This is the body of a toy robot's left hand. It turns in the forearm, carries a hinged finger block, and should grip a 15 g accessory. Datum: the wrist axis and the forearm's end.

- Forearm: two halves close round the wrist. The end wall has a 7.25 mm bore and is about 2 mm deep. Further in, 5.3 mm from the end, a rib with an 8.4 mm bore squeezes an O-ring of 5 × 2. The hand turns without end and must not pull out.
- Fingers: a block 17.9 mm wide, with a square tail of 6.6 mm, on a spring pin of 2 × 24 that lies across the hand, 23 mm below the forearm. They curl through about 40° and need a stop at each end.
- Back cover: brings a 4.4 mm boss, 11.5 mm below the forearm and ending 1 mm behind the wrist axis, for a 2.3 × 8 screw from the palm side.
- Children will pull on it.
- 100,000 a year.

A thumb that moves would need another pivot for a 15 g load, so the thumb is moulded on, bent round toward the palm, and only the fingers move.

The wrist is a 7 mm journal with an 11 mm flange behind the forearm's wall, so the hand can't be pulled out once the halves are closed. Beyond it a 5 mm spigot carries the friction ring, and a 6.2 mm bead keeps the ring on during assembly.

At the knuckle two lugs, 18 mm apart inside, have holes of 2.05 mm. The spring pin, 2.2 mm when free, grips in them and gives the fingers their friction. Between the lugs a sloping ledge meets a corner of the fingers' tail when they open; when they close, their flat underside meets the ledge's lower edge.

The back is hollowed from behind, down to a 1.6 mm skin, round a 7 mm boss for the cover's screw. It is moulded in ABS; two slides core the lugs.

The model, in build123d:

```python
"""Palm left."""

import math
from functools import cache
from build123d import *

WALL = 1.6  # shells
DRAFT = 1
RING_CORD, RING_BORE_D = 2, 5  # dry O-rings give the arms' joints their friction
CREASE = 1.2  # how far an edge's blend reaches
SMOOTH = 99  # a line of a net that leaves no edge
CLEAR_D = 2.5
HEAD_ROOM_D = 4.8
SEAT_BOSS_D = 7


def slope(degrees):
    return math.tan(math.radians(degrees))


def box(x0, x1, y0, y1):
    return [(x0, y0), (x1, y0), (x1, y1), (x0, y1)]


def other(points):
    """The same points on the other side of X = 0."""
    return [(-p[0], *p[1:]) for p in reversed(points)]


def both(half):
    """A whole outline or row from its half at +X."""
    return other([p for p in half if p[0]]) + list(half)


def grown(outline, by):
    """An outline moved outward, with mitred corners."""
    points = [Vector(p[0], p[1]) for p in outline]
    area = sum(a.cross(b).Z for a, b in zip(points, points[1:] + points[:1]))
    normals = [(b - a).cross(Vector(0, 0, area)).normalized() for a, b in zip(points, points[1:] + points[:1])]
    moved = [p + (m + n) * (by / (1 + m.dot(n))) for p, m, n in zip(points, normals[-1:] + normals, normals)]
    return [(p.X, p.Y) for p in moved]


def loop(outline, z=0, r=0):
    """A closed wire at height z, its corners rounded by r as far as the sides allow."""
    points = [Vector(p[0], p[1], z) for p in outline]
    if not r:
        return Wire.make_polygon(points)
    arcs = []
    for a, p, b in zip(points[-1:] + points, points, points[1:] + points[:1]):
        u, v = (a - p).normalized(), (b - p).normalized()
        half = math.acos(u.dot(v)) / 2
        reach = min(r / math.tan(half), 0.47 * (a - p).length, 0.47 * (b - p).length)
        arcs.append((p + u * reach, p + (u + v).normalized() * (reach * (1 - math.sin(half)) / math.cos(half)), p + v * reach))
    return Wire([e for arc, after in zip(arcs, arcs[1:] + arcs[:1])
                 for e in (Edge.make_three_point_arc(*arc), Edge.make_line(arc[2], after[0]))])


def prism(outline, z0, z1, lean=DRAFT, r=0):
    """A drafted block: the outline at z0, narrowing toward z1 by lean (widening, if that is negative)."""
    return Solid.make_loft([loop(outline, z0, r), loop(grown(outline, -abs(z1 - z0) * slope(lean)), z1, r)], ruled=True)


def rod(at, d, z0, z1, lean=DRAFT):
    """A drafted boss or hole: d across at z0, narrowing toward z1 by lean."""
    high, foot = abs(z1 - z0), Plane((at[0], at[1], z0), x_dir=(1, 0, 0), z_dir=(0, 0, z1 - z0))
    return Solid.make_cone(d / 2, d / 2 - high * slope(lean), high, foot) if lean else Solid.make_cylinder(d / 2, high, foot)


def lying(profile, at=(0, 0), way=0, side=0):
    """A profile of (distance, radius) revolved about an axis in the parting, which leaves at in the direction way; side keeps one half."""
    face = profile if isinstance(profile, Face) else Face(loop(profile))
    return Solid.revolve(face, 180 if side else 360, Axis((0, 0, 0), (side or 1, 0, 0))).moved(Pos(*at) * Rot(0, 0, way))


def bore(d, start, end):
    return [(start, 0), (start, d / 2), (end, d / 2), (end, 0)]


def skirted(top, leans, floor):
    """A net with a drafted skirt down to the floor. leans: at its first row, last row, first column and last column."""
    columns = [list(c) for c in zip(*top)]
    middle = sum((p for row in top for p in row), Vector()) / (len(top) * len(columns))
    sides = []
    for line, lean in zip((top[0], top[-1], columns[0], columns[-1]), leans):
        normals = [(b - a).cross(Vector(0, 0, 1)).normalized() for a, b in zip(line, line[1:])]
        out = math.copysign(1, sum(n.dot(p - middle) for n, p in zip(normals, line)))
        sides.append([Vector(p.X, p.Y, floor) + (m + n) * (out * (p.Z - floor) * slope(lean) / (1 + m.dot(n)))
                      for p, m, n in zip(line, normals[:1] + normals, normals + normals[-1:])])
    first, last, left, right = sides

    def corner(p, a, b):
        foot = Vector(p.X, p.Y, floor)
        return foot + ((a + b) / 2 - foot) * (1 + 0.2 * (a - b).length / ((a - foot).length + (b - foot).length))

    return [[corner(top[0][0], first[0], left[0]), *first, corner(top[0][-1], first[-1], right[0])],
            *([a, *row, b] for a, row, b in zip(left, top, right)),
            [corner(top[-1][0], last[0], left[-1]), *last, corner(top[-1][-1], last[-1], right[-1])]]


def inset(net, wall):
    """The top of a skirted net, moved in by wall with mitred creases."""
    def moved(i, j):
        p, rim = net[i][j], lambda a, b: a in (0, len(net) - 1) and b in (0, len(net[0]) - 1)
        normals = [(net[i + a][j] - p).cross(net[i][j + b] - p).normalized() for a in (-1, 1) for b in (-1, 1) if not rim(i + a, j + b)]
        normals = [n * math.copysign(1, n.Z) for n in normals]
        shift = sum(normals, Vector()).normalized()
        for _ in range(12):
            shift += sum((n * (1 - n.dot(shift)) for n in normals), Vector()) / len(normals)
        return p - shift * wall

    return [[moved(i, j) for j in range(1, len(net[0]) - 1)] for i in range(1, len(net) - 1)]


def spans(lines, blends):
    """One direction of a net, cut into straight runs and the blends between them."""
    blends, runs = (0, *blends, 0), []
    for i, (a, b) in enumerate(zip(lines, lines[1:])):
        length = sum((p - q).length for p, q in zip(a[1:-1], b[1:-1])) / (len(a) - 2)
        start, end = blends[i] / length, blends[i + 1] / length
        if start + end > 0.85:
            start = start if start < 0.3 else 1 - end if end < 0.3 else 0.5
            end = 1 - start
        runs.append((i + start, i + 1 - end))
    out = []
    for i, (start, end) in enumerate(runs):
        out += [(runs[i - 1][1], i, start)] * bool(blends[i]) + [(start, end)] * (end - start > 1e-6)
    return out


def hull(rows, row_blends, column_blends, leans, side=1, wall=0, floor=None):
    """Half a sculpted body, lofted over rows of (x, y, height) and drafted down to the parting.
    Each row and column is a crease with its blend, or SMOOTH. With wall: the room inside, which reaches past the parting."""
    net = skirted([[Vector(*p) for p in row] for row in rows], leans, 0)
    along, across = spans(net, row_blends), spans(list(zip(*net)), column_blends)
    floor = -(wall > 0) if floor is None else floor
    net = skirted(inset(net, wall), leans, floor)

    def point(s, t):
        i, j = min(int(s), len(net) - 2), min(int(t), len(net[0]) - 2)
        a, b = (net[k][j] + (net[k][j + 1] - net[k][j]) * (t - j) for k in (i, i + 1))
        p = a + (b - a) * (s - i)
        return p.X, p.Y, p.Z * side

    faces = [Face.make_bezier_surface([[point(s, t) for t in v] for s in u]) for u in along for v in across]
    rim = [Edge.make_bezier(*(point(s, t) for t in v)) for s in (0, len(net) - 1) for v in across]
    rim += [Edge.make_bezier(*(point(s, t) for s in u)) for t in (0, len(net[0]) - 1) for u in along]
    return Solid(Shell([*faces, Face(Wire.combine(rim)[0])]))


def cored(rooms, ribs=()):
    """What the core takes out of a shell: its rooms, less the ribs and bosses that stand in them."""
    room = rooms[0].fuse(*rooms[1:]) if rooms[1:] else rooms[0]
    return room.cut(*ribs) if ribs else room


def bar(path, sizes, upright=()):
    """A finger-like bar along a path, with ten sides; sizes: width and thickness at each point; upright: the sections that stand along Z."""
    points, sections = [Vector(*p) for p in path], []
    ways = [(b - a).normalized() for a, b in zip(points, points[1:])]
    for p, m, n, (wide, thick) in zip(points, ways[:1] + ways, ways + ways[-1:], sizes):
        up = (m + n).cross(Vector(0, 0, 1)).cross(m + n).normalized()
        u, v = (m + n).cross(up).normalized() * (wide / 2), up * (thick / (m + n).length)
        v = Vector(0, 0, v.length / up.Z) if len(sections) in upright else v
        flank, corner = 1 - min(1.2 / wide, 0.2), 1 - min(3 / wide, 0.55)
        half = [u, u * flank + v * 0.65, u * corner + v, u * -corner + v, u * -flank + v * 0.65]
        sections.append(Wire.make_polygon([p + q for q in half] + [p - q for q in half]))
    return Solid.make_loft(sections, ruled=True)


HAND = 23
WRIST_D, WRIST_FLANGE_D, WRIST_RING = 7, 11, 5.3  # the last: from the forearm's end to the friction ring
HAND_BACK = [(-2, 8.5, 6), (-7, 11.6, 8.8), (-14, 11.9, 9.2), (-21.8, 11.7, 6.3)]  # from the wrist, half width, height
HAND_PALM = [(-2.3, 8.1, 6), (-7.1, 11.2, 8), (-14, 11.3, 6), (-21.5, 11.2, 5)]
HAND_SCREW = (0, -11.5)
KNUCKLE_D = 8
KNUCKLE_HALF = 9
KNUCKLE_BORE_D = 2.05
KNUCKLE_LEDGE = [(5.2, 12), (5, -2.1), (4, -2.1), (-0.8, -5.8), (-9, -5.8), (-9, 12)]
THUMB = [(-7, -6.3, 0), (-13.4, -6.3, 0), (-15.2, -8.8, 0), (-15.2, -11.2, -2.3), (-15.2, -13.8, -10.5), (-15.2, -19.8, -14)]


@cache
def hand_body(side, wall=0, floor=None):
    rows = [both([(0, y, high + 0.3), (half - 3, y, high), (half - 0.1, y, high * 0.62)])
            for y, half, high in (HAND_BACK if side > 0 else HAND_PALM)]
    return hull(rows, (CREASE, 3, SMOOTH, CREASE), (CREASE, 1.5, SMOOTH, 1.5, CREASE), (2, 2, 2, 2), side, wall, floor)


@cache
def palm_body():
    """Origin at the forearm's end; Z is the back of the hand. The ledge between the knuckle's lugs stops the fingers both ways."""
    spigot_r, bead = RING_BORE_D / 2, WRIST_RING + RING_CORD / 2 + 0.2
    pocket = prism(both([(6.3, -3.8), (9.1, -8), (9.1, -16.4)]), 11, -12, r=1.5) & hand_body(-1, WALL, -12)
    notch = prism([(y - HAND, z) for y, z in KNUCKLE_LEDGE], -12, 12,
                  0).moved(Location(Plane.YZ)) & prism(box(-KNUCKLE_HALF, KNUCKLE_HALF, -40, -10), -6, 13, -0.6)
    with BuildPart() as palm:
        add([hand_body(1), hand_body(-1), bar(THUMB, [(5.6, 4.4)] * 5 + [(4.8, 3.6)])])
        add(lying([(-2.5, 0), (-2.5, WRIST_D / 2), (2.4, WRIST_D / 2), (2.5, WRIST_FLANGE_D / 2), (3.9, WRIST_FLANGE_D / 2), (4, spigot_r),
                   (bead - 0.1, spigot_r), (bead, spigot_r + 0.6), (bead + 0.6, spigot_r + 0.6), (bead + 0.7, 0)], way=90))
        add(lying([(-12.7, 0), (-12.6, KNUCKLE_D / 2 - 0.8), (-12.2, KNUCKLE_D / 2), (12.2, KNUCKLE_D / 2), (12.6, KNUCKLE_D / 2 - 0.8),
                   (12.7, 0)], (0, -HAND)))
        add(notch, mode=Mode.SUBTRACT)
        add([cored([pocket], [rod(HAND_SCREW, SEAT_BOSS_D, 1, -12, -1)]), prism(box(-1.1, 1.1, -1, 2.6), 7, -1.8, r=0.6)],
            mode=Mode.SUBTRACT)
        add([rod(HAND_SCREW, CLEAR_D, 5, -12, 0), rod(HAND_SCREW, HEAD_ROOM_D, -1.2, -12, -1)], mode=Mode.SUBTRACT)
    return palm.part


@cache
def make_palm_left():
    with BuildPart() as palm:
        add(palm_body())
        add(lying(bore(KNUCKLE_BORE_D, -14, 14), (0, -HAND)), mode=Mode.SUBTRACT)
    return palm.part


result = make_palm_left()
```
